Needed: the output pinion for a hollow-shaft worm gearbox that turns a welding table. 200 a year.

The gearbox's hub has a 14 mm bore, 63 mm long, with a keyway for a 5 x 5 mm key, 25 mm long, at mid-length. Take the hub's upper end as zero, upward positive. The mating gear has 50 teeth, module 2, 20 degrees, and its face runs from 8.5 to 25.5 mm. The axes are 72 mm apart, and the pinion needs 22 teeth. A guard sits at 28.5 mm.

Torque is 14.5 N·m for long periods and 22 N·m at peak, in both directions, at up to 38 rpm. There is no bearing beyond the gearbox. The shaft goes in from above and must not creep out. The teeth run in grease.

With no outer bearing the teeth overhang the hub, so I keep them close and make pinion and shaft one piece of C45. It is turned and hobbed, with induction-hardened teeth: this is the smaller gear of the pair and its teeth meet more often.

At peak the tooth force is 22 / 0.022 = 1000 N, acting 17 mm above the hub. That bends the 14 mm shank with about 18 N·m, including the pressure angle, or 67 MPa. Torsion adds 41 MPa of shear. Both suit C45.

A 20 mm collar rests on the hub and sets the height, with the 17 mm wide teeth directly above it. The shank is 13.97 mm, a hand push fit. It ends 0.5 mm short of the hub, so an M6 screw and washer at the bottom draw the collar down firmly.

The model, in CadQuery:

```python
"""Pinion shaft, upright along Z. The upper end of the gearbox's hub, the brief's zero, is at z = -14.5."""

import math
import cadquery as cq

EDGE = 0.5  # lead-in chamfer
SLIP = 0.03  # off a shaft that is pushed in by hand
END_GAP = 0.5  # a shaft ends short of its hub, so that the end screw draws tight
PITCH = {4: 0.7, 5: 0.8, 6: 1, 8: 1.25, 10: 1.5}
CORE = {4: 3.3, 5: 4.2, 6: 5, 8: 6.8, 10: 8.5}  # tap drills
KEYS = {4: (4, 2.5, 1.8), 5: (5, 3, 2.3), 8: (7, 4, 3.3), 10: (8, 5, 3.3)}  # DIN 6885, by width: height, depth in the shaft, depth in the hub
END_THREAD = 15
DECK_TOP, DECK_T = -11, 6
MODULE, BACKLASH = 2, 0.1
PINION_TEETH = 22
GEAR_FOOT = -5
GEAR_W = 15
OVERLAP = 1  # the pinion and its mating gear stand out by this on both sides of the table's own gear, which GEAR_FOOT and GEAR_W place
PIN_COLLAR = 20
REDUCER_HUB = 63
REDUCER_FACES = 58
REDUCER_BORE = 14
REDUCER_KEY = (5, 25)


def polar(r, angle):
    return r * math.cos(math.radians(angle)), r * math.sin(math.radians(angle))


DECK_FOOT = DECK_TOP - DECK_T
REDUCER_AT = DECK_FOOT - REDUCER_FACES / 2
IDLER_FOOT, IDLER_TOP = GEAR_FOOT - OVERLAP, GEAR_FOOT + GEAR_W + OVERLAP
SHAFT_FOOT = REDUCER_AT - REDUCER_HUB / 2 + END_GAP
SHOULDER = REDUCER_AT + REDUCER_HUB / 2
SHAFT_R = (REDUCER_BORE - SLIP) / 2
PINION_SHANK = [
    (0, SHAFT_FOOT),
    (SHAFT_R - EDGE, SHAFT_FOOT),
    (SHAFT_R, SHAFT_FOOT + EDGE),
    (SHAFT_R, SHOULDER),
    (PIN_COLLAR / 2 - EDGE, SHOULDER),
    (PIN_COLLAR / 2, SHOULDER + EDGE),
    (PIN_COLLAR / 2, IDLER_FOOT),
    (0, IDLER_FOOT),
]


def gear_outline(teeth, z):
    """Involute teeth of 20 degrees, one of them on +x, with a round root between them."""
    pitch, pressure = MODULE * teeth / 2, math.radians(20)
    base, tip, root = pitch * math.cos(pressure), pitch + MODULE, pitch - 1.25 * MODULE
    involute = lambda a: math.tan(a) - a
    half = lambda r: math.degrees((math.pi * MODULE / 2 - BACKLASH) / (2 * pitch) + involute(pressure) - involute(math.acos(min(1, base / r))))
    low, step = max(base, pitch - 0.95 * MODULE), 360 / teeth
    mid = (low + tip) / 2
    outline = cq.Workplane("XY", origin=(0, 0, z)).moveTo(*polar(tip, half(tip)))
    for k in range(teeth):
        a, b = k * step, (k + 1) * step  # the teeth on both sides of a gap
        outline = (
            outline.threePointArc(polar(mid, a + half(mid)), polar(low, a + half(low)))
            .threePointArc(polar(root, a + step / 2), polar(low, b - half(low)))
            .threePointArc(polar(mid, b - half(mid)), polar(tip, b - half(tip)))
            .threePointArc(polar(tip, b), polar(tip, b + half(tip)))
        )
    return outline.close()


def keyway(shaft, key, middle):
    """A keyway's cutter, on the +x side of a shaft along Z."""
    floor = cq.Plane(origin=(shaft / 2 - KEYS[key[0]][1], 0, middle), xDir=(0, 0, 1), normal=(1, 0, 0))
    return cq.Workplane(floor).slot2D(key[1], key[0]).extrude(shaft)


def tapped(d, depth, z):
    """A tapped hole up from z: thread, run-out and the drill's point."""
    drilled = depth + 1.5 * PITCH[d]
    tip = drilled + 0.3 * CORE[d]
    return (
        cq.Workplane("XZ", origin=(0, 0, z))
        .polyline([(0, 0), (d / 2, 0), (d / 2, depth), (CORE[d] / 2, depth), (CORE[d] / 2, drilled), (0.01, tip), (0, tip)])
        .close()
        .revolve(360, (0, 0, 0), (0, 1, 0))
    )


pinion = (
    cq.Workplane("XZ")
    .polyline(PINION_SHANK)
    .close()
    .revolve(360, (0, 0, 0), (0, 1, 0))
    .union(gear_outline(PINION_TEETH, IDLER_FOOT).extrude(IDLER_TOP - IDLER_FOOT))
    .cut(keyway(REDUCER_BORE, REDUCER_KEY, REDUCER_AT))
    .cut(tapped(6, END_THREAD, SHAFT_FOOT))
)

result = pinion
```
